This plate is the backbone of a soldering head and the bed of its lifting axis. Belt force peaks at 120 N; the head weighs 8.6 kg loaded.

Datum: centreline x, head's lower edge z. Covers of 1.5 mm, 116 wide and 310 high outside, go round the plate, with M3 screws into its edges: at z 25, 157 and 290 in each side, x ±45 in the top and x ±32 in the bottom.

In front:
- two 12 mm rails at x ±25, z 101 to 249, M3 at z 112.5, 187.5 and 237.5
- idler on M5 at z 54; belt parts reach 2 mm behind the rail seats
- spindle bracket: M5 at x 0 and ±42, dowels at ±21, z 34
- two M5 stop pins at x 46, z 63 and 250
- home sensor: M3 at x ±3.7, z 224; lead at z 217

Behind:
- cross carriage: M4 at x -46 and 44, z 15.5 and 105.5; dowels at (-35, 15.5) and (35, 105.5)
- motor at z 275, with a pulley 21 mm across, on a 60 mm square plate, 5 mm behind the rail seats, moved ±2.5 mm; M4 at (-3.8, -24) and (±11, 21) from its shaft
- feeder: M4 at x 47, z 135, 170, 190
- chain bracket: M4 at x -44 and -12, z 196
- 14 mm cable way at x -45, z 270

400 a year.

Everything in the head is located from this plate, so the rail seats, dowel holes and motor slots should be cut in one set-up. It has pockets on both faces and needs true seats, which points to milling from 6061-T6 plate. An extrusion would need most of this cutting as well.

It is 113 x 307 mm, which fills the space inside the covers. At 8 mm thick, the M3 screws in its edges keep 2.5 mm of metal on each side, and the feeder's M4 threads and the bracket's at x -44 are two diameters long. The bracket's other thread, at x -12, opens into the channel between the rails and has 6 mm, or 1.5 diameters, which is still usual in aluminium.

A channel 38 mm wide and 2 mm deep runs between the rails for the belt parts. Behind the motor's place a pocket 62 mm wide and 3 mm deep, open at the top, brings the motor's plate to 5 mm behind the rail seats. A 3 mm web is left between the two.

In that web the motor's screws and pulley have slots that allow 2.5 mm each way, to tension the belt. The dowel holes are a slip fit, because the pins are held in the neighbours.

The part in build123d (millimetres):

```python
"""Back plate. The bed of the Z axis. x is the brief's x; y is the brief's z, up from the head's lower edge; z points to the front, with the rail seats at z = 5."""

import math
from collections import namedtuple
from build123d import *

UP, DOWN, LEFT, RIGHT, FRONT, BACK = (0, 0, 1), (0, 0, -1), (-1, 0, 0), (1, 0, 0), (0, -1, 0), (0, 1, 0)
BOTH = (-1, 1)
CUT = Mode.SUBTRACT
PITCH = {3: 0.5, 4: 0.7, 5: 0.8, 6: 1, 8: 1.25}
TAP_DRILL = {3: 2.5, 4: 3.3, 5: 4.2, 6: 5, 8: 6.8}
CLEARANCE = {2.9: 3.4, 3: 3.4, 4: 4.5, 4.2: 4.6, 5: 5.5, 6: 6.6, 8: 9}
SINK = 2.24  # a countersink over its thread, ISO 10642
POINT = 0.3  # a 118 degree drill's point over its diameter
LEAD_IN = 0.5  # chamfer at the mouth of a bearing seat
WASHERS = {4: (4.3, 9, 0.8), 5: (5.3, 10, 1), 8: (8.4, 16, 1.6)}  # ISO 7089
DOWEL_D, DOWEL_L, DOWEL_SLIP = 4, 12, 0.1  # ISO 2338 m6: tight in one piece, a slip fit in the other
Bore = namedtuple("Bore", "kind seats d depth")  # through, blind, flat, sunk, reamed, blind reamed, seat, tap or blind tap
Window = namedtuple("Window", "plane sketch depth")


def facing(point, way):
    return Location(Plane(point, z_dir=way))


class Screws(namedtuple("Screws", "kind d length seats")):
    """Like screws of one joint. A seat's z axis points out of the head."""

    def at(self, *places):
        return self._replace(seats=[place * seat for place in places for seat in self.seats])


def screws(kind, d, length, way, points):
    return Screws(kind, d, length, [facing(point, way) for point in points])


def holes(d, depth, way, points, kind="through"):
    return Bore(kind, [facing(point, way) for point in points], d, depth)


def clearance(joint, depth=None):
    return Bore("sunk" if joint.kind == "sunk" else "through", joint.seats, CLEARANCE[joint.d], depth or joint.length)


def tapped(joint):
    return Bore("blind tap", joint.seats, joint.d, joint.length + 2 * PITCH[joint.d])


def tapped_through(joint, depth=None, start=0):
    return Bore("tap", [seat * Pos(0, 0, -start) for seat in joint.seats], joint.d, (depth or joint.length + 3) - start)


def dowels(way, points):
    """Their seats lie in the face where two pieces meet."""
    return screws("dowel", DOWEL_D, DOWEL_L, way, points)


def reamed(joint, above=0, below=0, kind="reamed", play=0):
    """A dowel's hole, from above its seat to below it."""
    return Bore(kind, [seat * Pos(0, 0, above) for seat in joint.seats], joint.d + play, above + below)


def grid(xs, ys, zs):
    return [(x, y, z) for x in xs for y in ys for z in zs]


def about(middle, half):
    return middle - half, middle + half


CHANNEL_Z, CHANNEL_HALF, PAD_Z = 3, 19, 5
RAIL_X = 25
RAIL_PITCH = 25
RAIL_SEAT = 3.5
FLANGE_R = 10.5
TENSION = 2.5
MOTOR_PLATE = 60
SENSOR_AHEAD = 29
SENSOR_FOOT = 3
BUFFER_D = 10
BUFFER_STUD = (5, 5)
OVERTRAVEL = 2
IDLER_Z = (4, 16)
SENSOR_SCREWS = screws("cap", 3, 6, UP, grid((-3.7, 3.7), [-7], [SENSOR_FOOT]))
TENSION_SCREWS = screws("button", 4, 8, UP, [(x, y, CHANNEL_Z + WASHERS[4][2]) for x, y in ((-3.8, -24), (-11, 21), (11, 21))])  # they hold the motor's plate, clear of belt and anchor
IDLER_BOLT, IDLER_SCREW = (screws(kind, 5, length, UP, [(0, 0, IDLER_Z[1])]) for kind, length in (("button", 25), ("locked button", 20)))  # with a nut; into a thick bed
Drive = namedtuple("Drive", "idler motor rail blocks plate home toward bottom")
Z_DRIVE = Drive(54, 275, (101, 249), (37,), 5, 188, 1, -3)


def rail_holes(length):
    count = int((length - 15) // RAIL_PITCH) + 1
    return [(length - (count - 1) * RAIL_PITCH) / 2 + k * RAIL_PITCH for k in range(count)]


def rail_screws(drive):
    """Every third hole of a rail takes a screw, and both end holes."""
    ys = [drive.rail[0] + y for y in rail_holes(drive.rail[1] - drive.rail[0])]
    return screws("cap", 3, 8, UP, grid(about(0, RAIL_X), sorted({*ys[::3], ys[-1]}), [PAD_Z + RAIL_SEAT]))


def sensor_place(drive):
    return Pos(0, drive.home + drive.toward * SENSOR_AHEAD, CHANNEL_Z) * Rot(0, 0, 180 * (drive.toward > 0))


BEAM_MID = 520.5
CHAIN_TOP = 668
HEAD_AT = (-259, 322, 460)
HEAD_MID = 24
HEAD_HALF = 58
SKIN = 1.5
HEAD_H = 310
HEAD_X = about(HEAD_MID, HEAD_HALF)
BACK_Y = (56, 56 + PAD_Z - Z_DRIVE.bottom)
Z_UNIT = Location(Plane((HEAD_MID, BACK_Y[0] + PAD_Z, 0), x_dir=RIGHT, z_dir=FRONT))
Z_RANGE, Z_POSE = (-85, 15), 173  # the lift's travel about its drawn place, and the height of that place
Z_CARRIAGE_Y = (-18, 55)
Z_BUFFERS = [(46, Z_POSE + end + edge + side * (OVERTRAVEL + BUFFER_D / 2), PAD_Z) for end, edge, side in zip(Z_RANGE, Z_CARRIAGE_Y, BOTH)]
SPINDLE_Z = (26, 42)
BRACKET_T = 2
BRACKET_Z = CHAIN_TOP - HEAD_AT[2]
HEAD_CABLE_HOLE, HEAD_CABLE_D = (-21, 270), 14
HEAD_SCREWS = screws("cap", 4, 16, FRONT, grid((-22, 68), [BACK_Y[0]], about(BEAM_MID - HEAD_AT[2], 45)))
SPINDLE_SCREWS = screws("cap", 5, 20, BACK, grid((-18, 24, 66), [BACK_Y[1]], [sum(SPINDLE_Z) / 2]))
HEAD_DOWELS = dowels(FRONT, [(x, BACK_Y[1], z) for x, z in zip(about(HEAD_MID, 35), about(BEAM_MID - HEAD_AT[2], 45))])
SPINDLE_DOWELS = dowels(BACK, grid(about(HEAD_MID, 21), [BACK_Y[0]], [sum(SPINDLE_Z) / 2]))
COVER_SCREWS = [screws("button", 3, 8, way, grid([x], [sum(BACK_Y) / 2], (25, 157, 290))) for x, way in zip(HEAD_X, (LEFT, RIGHT))]
LID_SCREWS = screws("button", 3, 8, UP, grid(about(HEAD_MID, 45), [sum(BACK_Y) / 2], [HEAD_H]))
SOLE_SCREWS = screws("button", 3, 8, DOWN, grid(about(HEAD_MID, 32), [sum(BACK_Y) / 2], [0]))
BRACKET_SCREWS = screws("locked", 4, 8, BACK, grid((-20, 12), [BACK_Y[1] + BRACKET_T], [BRACKET_Z - 12]))
FEED_T = 5
FEED_FACE = BACK_Y[1]
FEEDER_SCREWS = screws("cap", 4, 12, BACK, grid([71], [FEED_FACE + FEED_T], (135, 170, 190)))


def at_z(z):
    return Plane.XY.offset(z)


def outline(*corners, r=0):
    """A face through corners (x, y) or (x, y, radius); r rounds those that give no radius."""
    points = [Vector(c[0], c[1]) for c in corners]
    ends, edges = [], []
    for k, (corner, here) in enumerate(zip(corners, points)):
        radius = corner[2] if len(corner) > 2 else r
        back, on = (points[k - 1] - here).normalized(), (points[(k + 1) % len(points)] - here).normalized()
        half = math.radians(back.get_angle(on)) / 2
        reach = radius / math.tan(half)
        crown = here + (back + on).normalized() * (radius / math.sin(half) - radius) if radius else None
        ends.append((here + back * reach, crown, here + on * reach))
    for (_, _, start), (first, crown, last) in zip([ends[-1], *ends], ends):
        if (first - start).length > 1e-6:
            edges.append(Edge.make_line(start, first))
        if crown is not None:
            edges.append(Edge.make_three_point_arc(first, crown, last))
    face = Face(Wire(edges))
    return face if face.normal_at().Z > 0 else -face


def oblong(xs, ys, r=0):
    return outline((xs[0], ys[0]), (xs[1], ys[0]), (xs[1], ys[1]), (xs[0], ys[1]), r=r)


def slots(points, length, width, angle=90):
    with BuildSketch() as sketch:
        with Locations(*points):
            SlotCenterToCenter(length, width, rotation=angle)
    return sketch.sketch


def pad(plane, face, amount, mode=Mode.ADD):
    """Extrudes a sketch from a plane into the piece under way."""
    extrude(plane * face, amount, plane.z_dir, mode=mode)


def block(xs, ys, zs, mode=Mode.ADD, r=0):
    pad(at_z(zs[0]), oblong(xs, ys, r), zs[1] - zs[0], mode)


def bore_section(bore):
    """Half of a hole's section, from its mouth down."""
    r, depth = bore.d / 2, bore.depth
    if bore.kind == "sunk":
        mouth = SINK * next(d for d in PITCH if CLEARANCE[d] == bore.d) / 2
        wall = [(mouth, 0), (r, r - mouth), (r, -depth), (0, -depth)]
    elif bore.kind == "seat":
        wall = [(r + LEAD_IN, 0), (r, -LEAD_IN), (r, -depth), (0, -depth)]
    elif bore.kind in ("blind", "blind reamed"):
        wall = [(r, 0), (r, -depth), (0, -depth - POINT * bore.d)]
    elif bore.kind == "blind tap":
        core, end = TAP_DRILL[bore.d], depth + 2 * PITCH[bore.d]
        wall = [(r, 0), (r, -depth), (core / 2, -depth), (core / 2, -end), (0, -end - POINT * core)]
    else:
        wall = [(r, 0), (r, -depth), (0, -depth)]
    return Plane.XZ * outline((0, 0), *wall)


def machined(part, *features):
    """Cuts holes and windows in the piece under way, and keeps them and the blank with it for its programs."""
    blank = part.part
    for feature in features:
        if isinstance(feature, Window):
            pad(feature.plane.offset(-feature.depth), feature.sketch, feature.depth, CUT)
        else:
            with Locations(*feature.seats):
                add(Solid.revolve(bore_section(feature), 360, Axis.Z), mode=CUT)
    part.part.blank, part.part.features = blank, features


def drive_features(drive):
    """What the bed of a belt axis needs: tapped holes for rails and sensor, the idler's hole, and slots in which the motor's plate is drawn back."""
    top, floor, idler = at_z(CHANNEL_Z), CHANNEL_Z - drive.bottom, [(0, drive.idler, CHANNEL_Z)]
    bolts = [(seat.position.X, drive.motor + seat.position.Y) for seat in TENSION_SCREWS.seats]
    return [
        tapped_through(rail_screws(drive), PAD_Z + RAIL_SEAT - drive.bottom),
        tapped_through(SENSOR_SCREWS.at(sensor_place(drive)), SENSOR_FOOT + floor),
        holes(IDLER_SCREW.d, floor, UP, idler, "tap") if drive.bottom else holes(IDLER_BOLT.d + 0.2, floor, UP, idler),
        holes(5.5, floor, UP, [sensor_place(drive).position]),
        Window(top, slots([(0, drive.motor)], 2 * TENSION, 2 * FLANGE_R + 2), CHANNEL_Z),
        Window(top, slots(bolts, 2 * TENSION, CLEARANCE[4]), CHANNEL_Z),
    ]


back, to_unit, seat = Z_DRIVE.bottom, Z_UNIT.inverse(), MOTOR_PLATE / 2 + 1
with BuildPart() as part:
    block(about(0, HEAD_HALF - SKIN), (SKIN, HEAD_H - SKIN), (back, PAD_Z))
    block(about(0, CHANNEL_HALF), (Z_DRIVE.idler - FLANGE_R - 2, Z_DRIVE.motor + MOTOR_PLATE / 2), (CHANNEL_Z, PAD_Z), CUT, r=6)
    block(about(0, seat), (Z_DRIVE.motor - seat - TENSION, HEAD_H + 10), (back, 0), CUT, r=4)
    fixings = [tapped(joint.at(to_unit)) for joint in (*COVER_SCREWS, LID_SCREWS, SOLE_SCREWS)]
    machined(part, *drive_features(Z_DRIVE), *fixings, holes(BUFFER_STUD[0], PAD_Z - back, UP, Z_BUFFERS, "tap"),
             clearance(HEAD_SCREWS.at(to_unit)), clearance(SPINDLE_SCREWS.at(to_unit)), tapped_through(FEEDER_SCREWS.at(to_unit)), tapped_through(BRACKET_SCREWS.at(to_unit)),
             *(reamed(joint.at(to_unit), above=PAD_Z - back, play=DOWEL_SLIP) for joint in (HEAD_DOWELS, SPINDLE_DOWELS)),
             holes(HEAD_CABLE_D, PAD_Z - back, UP, [(HEAD_CABLE_HOLE[0] - HEAD_MID, HEAD_CABLE_HOLE[1], PAD_Z)]))

result = part.part
```
